Where the cables leave the centre of a robot's turntable they stand up in the open and need a guard.

Datum: the turning axis at the table's top, x forward, y left, z up. The cables rise on the axis and bend over no higher than z 172. The main bundle, 29 mm thick, leaves to the right and rear at about (−58, −45), below z 110. Branches to two motors leave forward, below z 100. All cables are already laid when the guard comes on from above.

Fixing points, all M6:
- thread at (−104, −9), z 0
- thread at (−14, −57), z 4
- a screw from the right through a cast wall, along y, at x 16, z 137; the wall's pad ends at y −45, and no spanner gets in on its left

A motor begins at x 85. Another stands on the left, from y 50, between x −65 and 65 and up to z 278. Dropped blades and tools are the danger; grinding dust settles on everything. 800 a year.

This guard keeps falling things off the cables and carries nothing else, so 1.5 mm DC01 sheet is enough, laser-cut, bent and powder-coated.

A roof at z 203 clears the highest cable by about 30 mm. From it hang a front wall that stops halfway down, a sloping back and a right-hand wall. The left side stays open, as a motor stands 6 mm from the guard's edge there; the motor branches leave under the front wall. The right wall is cut away below z 124 behind x −27, which makes the window for the main bundle.

The back runs down to 5 mm above the table and ends in a foot, 22 mm wide, at the rear thread. The right wall has a narrow leg with a foot at the side thread.

The third screw comes through the casting from the right, and its far side can't be reached with a spanner. The wall lies flat on the pad there and has an 8.7 mm hole for a pressed-in M6 nut. Two feet and one point well above them keep the thin sheet from rattling.

The model, in OpenSCAD:

```openscad
// Cable guard. The origin lies on the turning axis, 338 mm below the table's top; x forward, y left, z up.

$fn = 96;
eps = 0.01;

CLEAR_M6 = 6.6;
TABLE_TOP = 338;
COLLAR_TOP = TABLE_TOP + 4;
GUARD_SCREWS = [[-104, -9, TABLE_TOP], [-14, -57, COLLAR_TOP]];
GUARD_PAD = [16, -45, 475];
THIN = 1.5;
GUARD_TOP = 541;
GUARD_KNEE = 462;
GUARD_REAR = -94;
GUARD_FRONT = 39;
GUARD_SIDE = GUARD_PAD.y;
CLINCH_NUT_D = 8.7;

XZ = [90, 0, 0];   // looks toward -y
YZ = [90, 0, 90];  // looks toward +x

function unit(v) = v / norm(v);
function left(v) = [-v.y, v.x];
function turn(come, go) = atan2(cross(come, go), come * go);

// The points of a corner between two others, rounded to radius r.
function bend(before, point, after, r) =
    r == 0 ? [point] :
    let (
        come = unit(point - before),
        angle = turn(come, unit(after - point)),
        side = sign(angle),
        leg = r * tan(abs(angle) / 2),
        centre = point - come * leg + left(come) * side * r,
        heading = atan2(come.y, come.x),
        n = ceil($fn * abs(angle) / 360)
    )
    [for (i = [0:n]) let (a = heading + angle * i / n) centre + side * r * [sin(a), -cos(a)]];

// A face inside corners [u, v, radius] that run anticlockwise.
module outline(corners) {
    n = len(corners);
    points = [for (c = corners) [c[0], c[1]]];
    polygon([
        for (k = [0:n - 1])
            each bend(points[(k + n - 1) % n], points[k], points[(k + 1) % n], corners[k][2])
    ]);
}

module prism(plane, corners, start, end) {
    rotate(plane)
        translate([0, 0, start])
            linear_extrude(end - start)
                outline(corners);
}

// A sheet that lies left of a path and is bent at each of its corners, on a radius of one thickness.
module folded(plane, path, thickness, start, end) {
    last = len(path) - 1;
    come = [for (k = [0:last]) unit(k > 0 ? path[k] - path[k - 1] : path[1] - path[0])];
    go = [for (k = [0:last]) k < last ? unit(path[k + 1] - path[k]) : come[k]];
    turns = [for (k = [0:last]) k == 0 || k == last ? 0 : turn(come[k], go[k])];
    near = [
        for (k = [0:last])
            [path[k].x, path[k].y, turns[k] == 0 ? 0 : turns[k] > 0 ? 2 * thickness : thickness]
    ];
    far = [
        for (k = [last:-1:0])
            let (p = path[k] + unit(left(come[k]) + left(go[k])) * thickness / cos(turns[k] / 2))
            [p.x, p.y, turns[k] == 0 ? 0 : turns[k] > 0 ? thickness : 2 * thickness]
    ];
    prism(plane, concat(near, far), start, end);
}

// A cutter for a hole through a sheet.
module pierce(d, thickness) {
    translate([0, 0, -eps])
        cylinder(d = d, h = thickness + 2 * eps);
}

rear = GUARD_SCREWS[0];
side = GUARD_SCREWS[1];

difference() {
    union() {
        folded(XZ, [
            [GUARD_FRONT, 440],
            [GUARD_FRONT, GUARD_TOP],
            [-72, GUARD_TOP],
            [GUARD_REAR, GUARD_KNEE],
            [GUARD_REAR, TABLE_TOP + 5]
        ], THIN, -44, -GUARD_SIDE - 3.5);
        folded(XZ, [
            [GUARD_REAR, 400],
            [GUARD_REAR, TABLE_TOP + THIN],
            [rear.x - 7, TABLE_TOP + THIN]
        ], THIN, -rear.y - 11, 11 - rear.y);

        // side wall with the window for the harness, and its foot
        folded(YZ, [
            [0, GUARD_TOP],
            [GUARD_SIDE, GUARD_TOP],
            [GUARD_SIDE, 520]
        ], THIN, -68, GUARD_FRONT - 4);
        prism(XZ, [
            [GUARD_REAR, GUARD_KNEE, 2],
            [-27, GUARD_KNEE, 4],
            [-27, 400, 0],
            [-1, 400, 0],
            [-1, 440, 4],
            [GUARD_FRONT, 440, 2],
            [GUARD_FRONT, 536, 0],
            [-73, 536, 0]
        ], -GUARD_SIDE - THIN, -GUARD_SIDE);
        folded(YZ, [
            [GUARD_SIDE, 420],
            [GUARD_SIDE, side.z + THIN],
            [side.y - 8, side.z + THIN]
        ], THIN, -27, -1);
    }

    for (p = GUARD_SCREWS)
        translate(p)
            pierce(CLEAR_M6, THIN);
    translate(GUARD_PAD)
        rotate([-90, 0, 0])
            pierce(CLINCH_NUT_D, THIN);
}
```
